- Drives a hollow shaft in a robot's forearm, and carries a seal between that shaft and the next one inside it.
- z = 0 is the face of the shaft's 6010 bearing; z runs toward the motors. Sizes in mm.
- Hollow shaft: male spline, module 1, 47 teeth, z 9 to 29. A circlip on it fills z 24 to 26 and is 61 across its ears.
- Round the bearing, another circlip leaves 66 diameter free up to z 2.5. A wall ends at z 6.
- Pinion: module 2, 36 teeth, z 9 to 25, centres 106 apart. Ratio 36:70.
- Inner shaft's sleeve: 50 diameter, z 31 to 44, for a 50 × 68 × 8 lip seal. A 144 diameter disc follows at z 44.
- Peak torque 33 Nm, about 3,400 rpm, in oil.
- Annual need: 2,000.

The ratio asks for 70 teeth of module 2. The 14 mm face runs from z 10 to 24, inside the pinion's width, so small axial errors don't shorten the contact. At 33 Nm the tooth force is 33 / 0.07 = 470 N.

The wheel is turned from 16MnCr5, broached, hobbed and case-hardened. Its tooth flanks are then ground to grade 5, as they run at π × 0.14 × 3,400 / 60 = 25 m/s. Its end faces and seal seat are ground.

A 60 mm hub reaches the bearing's inner ring and passes the outer circlip with 3 mm to spare. The splined bore ends at z 24, where the shaft's circlip holds the wheel against the bearing. Retaining compound fills the spline's play, as oil could otherwise creep through it and round the seal.

On the other side a 78 mm hub runs on to z 41. Its 65 mm bore clears the circlip's ears, then opens to 68 mm for the seal, with a shoulder to press against. The hub ends 3 mm short of the next disc. One piece thus does the work of a gear and a seal carrier, and keeps both concentric.

The model, in build123d:

```python
"""A4 wheel. Here z runs away from the motors, and the bearing's face is at z = -100: the brief's z is -100 less this z."""

import math
from collections import namedtuple
from build123d import *

UP = (0, 0, 1)
Seat = namedtuple("Seat", "name places d height inner lead", defaults=(0, 0))  # a round face or bore, open above its floor
Flat = namedtuple("Flat", "name places length width height")  # a face that is milled across
Groove = namedtuple("Groove", "name places d width outside", defaults=(False,))  # an undercut below each place
Slot = namedtuple("Slot", "name places width length height")  # round about each place, and open along its x
Turned = namedtuple("Turned", "start outside inside", defaults=((),))  # steps of (diameter, where it ends)
Teeth = namedtuple("Teeth", "module count start end")


def polar(radius, angle):
    return radius * math.cos(math.radians(angle)), radius * math.sin(math.radians(angle))


def evenly(count, first=0):
    return [first + 360 * k / count for k in range(count)]


LEAD = 0.5
PRESSURE_ANGLE, BACKLASH, SPLINE_PLAY = 20, 0.03, 0.01
WRIST_SPUR = 2
A4_WHEEL_TEETH = Teeth(WRIST_SPUR, 70, -124, -110)
A4_WHEEL, A4_WHEEL_SPLINE = Turned(-141, [(78, -124), (144, -110), (60, -100)], [(68, -133), (65, -124), (45.3, -100)]), Teeth(1, 47, -124, -100)


def hull(circles):
    """The face that a band wraps round circles (x, y, radius), taken anticlockwise; at an inside corner it passes straight by."""
    if len(circles) == 1:
        return Pos(*circles[0][:2]) * Face(Wire.make_circle(circles[0][2]))
    lines = []
    for (x0, y0, r0), (x1, y1, r1) in zip(circles, circles[1:] + circles[:1]):
        out = math.degrees(math.atan2(y1 - y0, x1 - x0) - math.acos((r0 - r1) / math.dist((x0, y0), (x1, y1))))
        lines.append((Vector(x0, y0) + Vector(*polar(r0, out)), Vector(x1, y1) + Vector(*polar(r1, out)), out))
    edges = []
    corners = []
    for (x, y, r), before, after in zip(circles, lines[-1:] + lines[:-1], lines):
        turn = (after[2] - before[2]) % 360
        if turn > 255 and len(circles) > 2:
            point = Vector(x, y) + Vector(*polar(r / math.cos(math.radians(180 - turn / 2)), before[2] + turn / 2 - 180))
            corners.append((point, None, point))
        else:
            corners.append((before[1], Vector(x, y) + Vector(*polar(r, before[2] + turn / 2)), after[0]))
    for corner, following in zip(corners, corners[1:] + corners[:1]):
        if corner[1] is not None:
            edges.append(Edge.make_three_point_arc(*corner))
        edges.append(Edge.make_line(corner[2], following[0]))
    return Face(Wire(edges))


def spun(points, place=Location(), curve=()):
    """A profile of (radius, height) turned about z; curve continues it as a spline."""
    corners = [(r, 0, z) for r, z in points]
    edges = [Edge.make_line(a, b) for a, b in zip(corners, corners[1:])]
    if curve:
        edges.append(Edge.make_spline([Vector(r, 0, z) for r, z in curve]))
    else:
        edges.append(Edge.make_line(corners[-1], corners[0]))
    return place * Solid.revolve(Face(Wire(edges)), 360, Axis.Z)


def envelope(steps, sense):
    """The steps without their grooves: sense is 1 for an outside, -1 for a bore."""
    sizes = [sense * d for d, _ in steps]
    return [(sense * min(max(sizes[:k + 1]), max(sizes[k:])), end) for k, (_, end) in enumerate(steps)]


def contour(start, steps, sense):
    """The (radius, z) corners of a row of turned steps, with a lead-in at each open edge."""
    plain, points = envelope(steps, sense), []
    for k, (d, end) in enumerate(steps):
        begin = steps[k - 1][1] if k else start
        for z, other, way in ((begin, k - 1, 1), (end, k + 1, -1)):
            drop = sense * (d - plain[other][0]) / 2 if 0 <= other < len(steps) else d
            corner = [(d / 2 - sense * LEAD, z), (d / 2, z + way * LEAD)] if d and d == plain[k][0] and drop > 1.5 * LEAD else [(d / 2, z)]
            points += corner[::way]
    return points


def turned(shape):
    outside = contour(shape.start, shape.outside, 1)
    inside = contour(shape.start, shape.inside or [(0, shape.outside[-1][1])], -1)
    points = outside + inside[::-1]
    solid_ends = [k for k, (r, _) in enumerate(points) if r == 0]
    for k in solid_ends[::-1]:
        if points[k - 1][0] == 0 and points[(k + 1) % len(points)][0] == 0:
            del points[k]
    return spun(points)


def flank(module, count, play, tip, root, steps=2):
    """Radii and half-angles of an involute tooth, from root to tip; tip and root count in modules from the pitch circle."""
    pitch = module * count / 2
    base = pitch * math.cos(math.radians(PRESSURE_ANGLE))
    rolled = lambda r: math.tan(math.acos(base / r)) - math.acos(base / r)
    low, high = pitch - root * module, pitch + tip * module
    foot = max(base, low)
    radii = ([low] if low < base - 0.05 else []) + [foot + (high - foot) * k / steps for k in range(steps + 1)]
    return [(r, math.degrees((math.pi * module / 2 - play) / (2 * pitch) + rolled(pitch) - rolled(max(r, base)))) for r in radii]


def toothed(module, count, play, tip):
    """The face of a gear or splined shaft, with a tooth on the x axis."""
    side, edges = flank(module, count, play, tip, 1.25), []
    for middle in evenly(count):
        rising, falling = ([polar(r, middle + way * half) for r, half in side] for way in (-1, 1))
        for points in (rising, falling):
            edges += [Edge.make_line(*points[:2])] * (len(points) > 3) + [Edge.make_three_point_arc(*points[-3:])]
        edges += [Edge.make_line(rising[-1], falling[-1]), Edge.make_line(falling[0], polar(side[0][0], middle + 360 / count - side[0][1]))]
    return Face(Wire(edges))


def socket_outline(teeth):
    """The corners of a splined bore."""
    side = flank(teeth.module, teeth.count, -SPLINE_PLAY, 1.15, 0.9, steps=4)
    return [polar(r, middle + way * half) for middle in evenly(teeth.count) for way in (-1, 1) for r, half in side[::-way]]


def tooth_play(teeth):
    return BACKLASH if teeth.module > 1 else SPLINE_PLAY


def cut_teeth(teeth):
    outside = Face(Wire.make_circle(teeth.module * (teeth.count / 2 + 1.5)), [toothed(teeth.module, teeth.count, tooth_play(teeth), 1.1).outer_wire()])
    extrude(Pos(0, 0, teeth.start) * outside, teeth.end - teeth.start, dir=UP, mode=Mode.SUBTRACT)


def cut_socket(teeth):
    extrude(Pos(0, 0, teeth.start) * Face(Wire.make_polygon(socket_outline(teeth))), teeth.end - teeth.start, dir=UP, mode=Mode.SUBTRACT)


def cutter(feature):
    """What one machined feature takes away, about its own place."""
    if isinstance(feature, Flat):
        return Solid.make_box(feature.length, feature.width, feature.height, Plane((-feature.length / 2, -feature.width / 2, 0)))
    if isinstance(feature, Slot):
        return Solid.extrude(hull([(x, 0, feature.width / 2) for x in (0, feature.length)]), (0, 0, feature.height))
    r = feature.d / 2
    if isinstance(feature, Groove):
        inner, outer = (r, r + 40) if feature.outside else (0, r)
        return spun([(inner, 0), (outer, 0), (outer, -feature.width), (inner, -feature.width)])
    if isinstance(feature, Seat):
        mouth = [(r, feature.height - feature.lead)] * bool(feature.lead) + [(r + feature.lead, feature.height)]
        return spun([(feature.inner / 2, 0), (r, 0), *mouth, (feature.inner / 2, feature.height)])
    core = r - feature.pitch / 2
    thread = [(r, -feature.thread), (core, -feature.thread)] * bool(feature.thread)
    return spun([(0, 0), (r, 0), *thread, (core, -feature.depth), (0, -feature.depth - core * math.tan(math.radians(31 if feature.reamed else 20)))])


def machine(features):
    for feature in features:
        with Locations(feature.places):
            add(cutter(feature), mode=Mode.SUBTRACT, clean=False)


shape = A4_WHEEL
teeth = [A4_WHEEL_TEETH]
socket = A4_WHEEL_SPLINE
features = ()

with BuildPart() as piece:
    add(turned(shape))
    for row in teeth:
        cut_teeth(row)
    if socket:
        cut_socket(socket)
    machine(features)

result = piece.part
```
